This part closes the underside of a wafer robot's head. Zero is the turn axis, at the housing's underside.

Above it is the housing: a ring 154 mm outside and 136 mm inside, with a tail 80 mm wide that runs to 150 mm behind the axis. The tail's side walls are 8 mm thick. Inside, a reach actuator on the axis turns through 110° and ends 2 mm above the underside.

Below it hangs an electronics box, 80 mm wide, from 34 to 150 mm behind the axis. Its four M3 screws pass through your part into the housing, 74 and 136 mm behind the axis and 36 mm to either side.

Leads have to pass at three places: on the axis, and 82 and 132 mm behind it, over the box's sockets. The actuator's lead moves as it turns, and must not tug at its socket, the one at 82 mm. There is no other load. Cleanroom air; 40 a year.

Nothing loads this cover, so a flat sheet of 5052, 1.5 mm thick, will do. It is laser cut to the outline of ring and tail, and anodised. It stays flat because the actuator turns only 2 mm above it.

Three 14 mm holes let the leads through, on the axis and over the two sockets. Two 4.5 mm holes, 64 mm behind the axis, take a cable tie. It holds the actuator's lead between the part that turns and the socket, so that the movement ends at the tie.

Three M3 button screws hold the cover to the ring, in front and at both sides, on a circle of 145 mm. A fourth at the back would find no metal, since the tail is hollow there. The box's own four screws go through the cover at that end and clamp it between box and housing.

The model, in build123d:

```python
"""Head cover. z = 0 lies 66 above the housing's underside, which the cover's top face meets at z = -66; -x points behind the turn axis."""

from math import cos, radians, sin
from typing import NamedTuple
from build123d import *

SHEET = 1.5
DRUM = 154
HEAD_BACK = -150
HEAD_DEEP = 66
TIE_HOLE = 4.5
ADD, CUT = Mode.ADD, Mode.SUBTRACT
ON_BASE, FROM_TOP = (Align.CENTER, Align.CENTER, Align.MIN), (Align.CENTER, Align.CENTER, Align.MAX)
WAYS = {"+X": (1, 0, 0), "-X": (-1, 0, 0), "+Y": (0, 1, 0), "-Y": (0, -1, 0), "+Z": (0, 0, 1), "-Z": (0, 0, -1)}


def mid(span):
    return (span[0] + span[1]) / 2


def size(span):
    return span[1] - span[0]


def about(middle, length):
    return middle - length / 2, middle + length / 2


def grid(us, vs):
    return [(u, v) for u in us for v in vs]


def circle(diameter, count, start=0, centre=(0, 0)):
    turns = [radians(start + 360 * k / count) for k in range(count)]
    return [(centre[0] + diameter / 2 * cos(a), centre[1] + diameter / 2 * sin(a)) for a in turns]


def across(axis, level):
    """The sketch plane square to an axis. Its two coordinates are y, z for X; x, z for Y; x, y for Z."""
    return {"X": Plane.YZ.offset(level), "Y": Plane.XZ.offset(-level), "Z": Plane.XY.offset(level)}[axis]


def seat(point, way="+Z", along=None):
    """A place whose z points the given way, and whose x lies along the other."""
    return Plane(point, WAYS[along or ("+Y" if way[1] == "X" else "+X")], WAYS[way]).location


def push(sketch, axis, span, mode=ADD):
    """Extrudes a flat sketch along an axis, over the span."""
    extrude(across(axis, span[0]) * sketch, amount=size(span), dir=WAYS["+" + axis], mode=mode)


def slab(axis, span, us, vs, corner=0, mode=ADD, at=((0, 0),)):
    """A rectangle with round corners, or a pattern of them, extruded along the axis."""
    with BuildSketch(mode=Mode.PRIVATE) as sketch:
        with Locations(*[(mid(us) + u, mid(vs) + v) for u, v in at]):
            RectangleRounded(size(us), size(vs), corner) if corner else Rectangle(size(us), size(vs))
    push(sketch.sketch, axis, span, mode)


def boss(axis, span, diameter, at=((0, 0),), mode=ADD):
    with BuildSketch(mode=Mode.PRIVATE) as sketch:
        with Locations(*at):
            Circle(diameter / 2)
    push(sketch.sketch, axis, span, mode)


def bore(axis, span, diameter, at=((0, 0),)):
    boss(axis, span, diameter, at, CUT)


def tie_holes(seats, deep, apart=11, diameter=TIE_HOLE):
    """Two holes for each cable tie; the cable runs along its seat's x."""
    with Locations(*[at * Pos(0, y, 0) for at in seats for y in about(0, apart)]):
        Cylinder(diameter / 2, deep, align=FROM_TOP, mode=CUT)


CLEARANCE = {2: 2.4, 2.5: 2.9, 3: 3.4, 4: 4.5, 5: 5.5, 6: 6.6, 8: 9}
HEADS = {  # across, high, key
    "Cap": {2: (3.8, 2, 1.5), 2.5: (4.5, 2.5, 2), 3: (5.5, 3, 2.5), 4: (7, 4, 3), 5: (8.5, 5, 4), 6: (10, 6, 5), 8: (13, 8, 6)},
    "Button": {3: (5.7, 1.65, 2), 4: (7.6, 2.2, 2.5), 5: (9.5, 2.75, 3), 6: (10.5, 3.3, 4), 8: (14, 4.4, 5)},
    "Countersunk": {3: (6.72, 1.86, 2), 4: (8.96, 2.48, 2.5), 5: (11.2, 3.1, 3), 6: (13.44, 3.72, 4)},
    "Set": {3: (3, 0, 1.5), 4: (4, 0, 2), 5: (5, 0, 2.5)},
}


class Screws(NamedTuple):
    """A pattern of like screws. grip: what they pass before their thread; sunk: the counterbore; nuts: the sheet that carries clinch nuts."""
    head: str
    d: float
    length: float
    grip: float
    sunk: float
    nuts: float
    places: tuple

    def at(self, *frames):
        return self._replace(places=tuple(frame * place for frame in frames for place in self.places))

    def far(self):
        """The same pattern at the other end of the machine."""
        planes = [Plane(place) for place in self.places]
        return self._replace(places=tuple(Plane((p.origin.X, -p.origin.Y, p.origin.Z), z_dir=(p.z_dir.X, -p.z_dir.Y, p.z_dir.Z)).location for p in planes))


def screws(head, d, length, way, level, spots, grip, sunk=0, nuts=0):
    """Screws whose heads look the given way and bear at that level."""
    return Screws(head, d, length, grip, sunk, nuts, tuple(seat(across(way[1], level).from_local_coords(spot), way) for spot in spots))


def clear(*patterns):
    """Clearance holes, with their counterbores and countersinks."""
    for s in patterns:
        wide, high, _ = HEADS[s.head][s.d]
        with Locations(*s.places):
            Cylinder(CLEARANCE[s.d] / 2, s.length, align=FROM_TOP, mode=CUT)
            if s.sunk:
                Cylinder((wide + (1 if s.d > 3 else 0.5)) / 2, s.sunk, align=ON_BASE, mode=CUT)
            if s.head == "Countersunk":
                Cone(s.d / 2, wide / 2, high, align=FROM_TOP, mode=CUT)


HEAD_BOARD_X = (-140, -60)
HEAD_COVER_TIE = Pos(-64, 0, -HEAD_DEEP)
HEAD_COVER_SCREWS = screws("Button", 3, 6, "-Z", -HEAD_DEEP - SHEET, circle(DRUM - 9, 4)[:2] + circle(DRUM - 9, 4)[3:], SHEET)
HEAD_BOX_SCREWS = screws("Cap", 3, 16, "-Z", -HEAD_DEEP - 11, grid((-136, -74), about(0, 72)), 11, 12)


class Socket(NamedTuple):
    """at: the middle of its pins on the board; way: where the plug comes out; turn: of its row; nets: from pin 1 on."""
    kind: str
    at: tuple
    way: str
    turn: float
    nets: str


DRIVE_BUS, GRIP_NETS = "+48V GND CANH CANL", "GRIP_U GRIP_V GRIP_W +3V3 GND HALL1 HALL2 HALL3"
HEAD_SOCKETS = {
    "J1": Socket("JST XH", (30, 10), "+X", 90, DRIVE_BUS + " +24V"),
    "J2": Socket("JST PH", (-32, 0), "+Z", 90, DRIVE_BUS),
    "J3": Socket("JST PH", (18, 0), "+Z", 90, DRIVE_BUS),
    "J4": Socket("JST GH", (35, -10), "+X", 90, GRIP_NETS),
}


def head_plan(level):
    boss("Z", level, DRUM)
    slab("Z", level, (HEAD_BACK, 0), about(0, 80))


level = (-HEAD_DEEP - SHEET, -HEAD_DEEP)
with BuildPart() as piece:
    head_plan(level)
    bore("Z", level, 14, [(0, 0), *[(mid(HEAD_BOARD_X) + HEAD_SOCKETS[ref].at[0], 0) for ref in ("J2", "J3")]])  # cable ways
    tie_holes([HEAD_COVER_TIE], SHEET, 9)
    clear(HEAD_COVER_SCREWS, HEAD_BOX_SCREWS)

result = piece.part
```
